Each suspension arm of an amphibious tracked vehicle swings on a fixed 70 mm pin, and this part is the bearing housing in the arm. The arm is a 50 mm steel plate, and its inner face is the datum. Two flanged bronze bushes go in, one from each end: 80 mm outside diameter, 40 mm long, with a 95 mm flange. Round each flange lies an O-ring 6.5 mm thick that seals against the housing's end. At full bump the wheel pushes up with 12 kN, 220 mm outboard of the datum, while the strut pushes lengthwise with 26 kN at 65 mm. The pivot works in silt and water and must be greased in service; 120 are needed a year.

The wheel stands far outboard of the arm, so the bushes need spread more than size. I make the housing 150 mm long, three times the arm's thickness, which puts the bushes' middles 110 mm apart. The outer bush then takes 12 × 200 / 110 = 22 kN upward and 11 kN lengthwise, together 24 kN or about 9 MPa on 70 × 40 mm. The outside diameter follows from the seal: flange and O-ring measure 95 + 13 = 108 mm, which a 110 mm end with 1 mm chamfers just supports. It is bored from thick S355 tube and welded through the arm, and the 80 mm bore is bored to size afterwards, because welding distorts it. The 70 mm between the bushes holds grease, fed by an M6 nipple 85 mm out, clear of the arm.

CAD program (CadQuery, mm):

```python
"""Arm hub. Welded through the arm; grease fills it between the two bushes."""

import cadquery as cq

BUSH_D = 80
ARM_HUB = (110, 150)

NIPPLE_AT = (ARM_HUB[0] / 2, 0, ARM_HUB[1] / 2 + 10)

outside, length = ARM_HUB
hub = (
    cq.Workplane("XY")
    .circle(outside / 2)
    .circle(BUSH_D / 2)
    .extrude(length)
    .faces("|Z")
    .edges()
    .chamfer(1)
)
nipple_hole = cq.Workplane("YZ", origin=NIPPLE_AT).circle(6 / 2).extrude(-outside / 4)

result = hub.cut(nipple_hole)
```
